A hydraulic power unit of 55 kg, 320 × 400 mm in plan, must be lowered out of a vehicle's belly for service together with whatever it stands on. It sits up through a 360 × 450 mm window in a horizontal steel flange. Round the window's centre the flange has four M10 threads at x ±200, y ±255, open downwards. The unit has four M10 threads in its base at x ±130, y ±170. Reckon with three times its weight on bumps, and with leaking oil. Only 12 a year are made.

The simplest carrier is a flat plate under the window, screwed up into the flange. With its eight screws all entered from below, the pump comes down on the plate in one piece.

It measures 440 × 560 mm, so it overlaps the window by 40 mm at the sides and 55 at the ends. The flange screws lie in that overlap, at least 20 mm from the edge. All eight holes are 11 mm, for M10.

Thickness is 6 mm. Taking three times the pump's weight, 1.6 kN, at the middle of the 510 mm between screws gives 1,620 · 510/4 = 207 N m. On a section of 440 · 6²/6 = 2,640 mm³ that is 78 MPa, well below the 235 of plain S235. The pump's stiff base makes the real figure lower.

The plate is laser-cut without bends, has 15 mm corners and is powder-coated against oil.

The part in CadQuery (millimetres):

```python
"""Pump tray."""

import cadquery as cq


def grid(a, b, x=0, y=0):
    """The corners of a rectangle a by b about x, y."""
    return [(x + i * a / 2, y + j * b / 2) for i, j in ((-1, -1), (1, -1), (1, 1), (-1, 1))]


CLEAR = {3: 3.4, 4: 4.5, 5: 5.5, 6: 6.6, 8: 9, 10: 11, 12: 13.5, 16: 17.5}
UNITS = {
    "Battery": ((380, 600, 260), 10, (300, 500), [(0, -680), (0, 680)]),
    "Main fuse": ((60, 150, 60), 6, (0, 120), [(170, -110)]),
    "Control fuse": ((40, 80, 40), 6, (0, 56), [(180, 30)]),
    "Charge fuse": ((50, 110, 50), 6, (0, 80), [(175, 145)]),
    "Charge contactor": ((70, 90, 80), 6, (0, 66), [(165, 290)]),
    "Contactor": ((100, 130, 110), 6, (0, 106), [(10, -130), (10, 60)]),
    "Bus block": ((100, 520, 70), 6, (0, 480), [(-150, 0)]),
    "Code reader": ((70, 110, 50), 6, (0, 80), [(20, 250)]),
    "Converter": ((160, 90, 70), 6, (130, 0), [(-120, 300)]),
    "Diode module": ((70, 100, 60), 6, (0, 70), [(-130, 440)]),
    "Valve contactor": ((60, 80, 70), 6, (0, 56), [(-165, 130), (-165, 20)]),
    "Network switch": ((80, 160, 50), 6, (0, 130), [(-150, -200)]),
    "Pendant receiver": ((110, 130, 45), 6, (0, 100), [(20, -820)]),
    "Breaker block": ((90, 140, 70), 6, (0, 110), [(130, 240)]),
    "Vehicle controller": ((200, 260, 80), 6, (0, 220), [(0, 0)]),
    "Safety controller": ((130, 220, 110), 6, (0, 180), [(0, -260)]),
    "Radio": ((110, 130, 45), 6, (0, 100), [(0, 820)]),
    "Sounder": ((90, 90, 70), 6, (60, 0), [(-130, 620)]),
    "Release fuse": ((40, 80, 40), 6, (0, 56), [(175, -190)]),
    "Pump unit": ((320, 400, 240), 10, (260, 340), [(0, 0)]),
}
PUMP_TRAY = (440, 560)
PUMP_TRAY_T = 6
PUMP_TRAY_SCREWS = grid(400, 510)


def unit_screws(name):
    """The screw pattern under a unit."""
    return sorted(set(grid(*UNITS[name][2])))


tray = (
    cq.Workplane("XY")
    .box(*PUMP_TRAY, PUMP_TRAY_T, centered=(True, True, False))
    .edges("|Z")
    .fillet(15)
    .faces(">Z")
    .workplane(origin=(0, 0, PUMP_TRAY_T))
    .pushPoints(PUMP_TRAY_SCREWS + unit_screws("Pump unit"))
    .hole(CLEAR[10])
)

result = tray
```
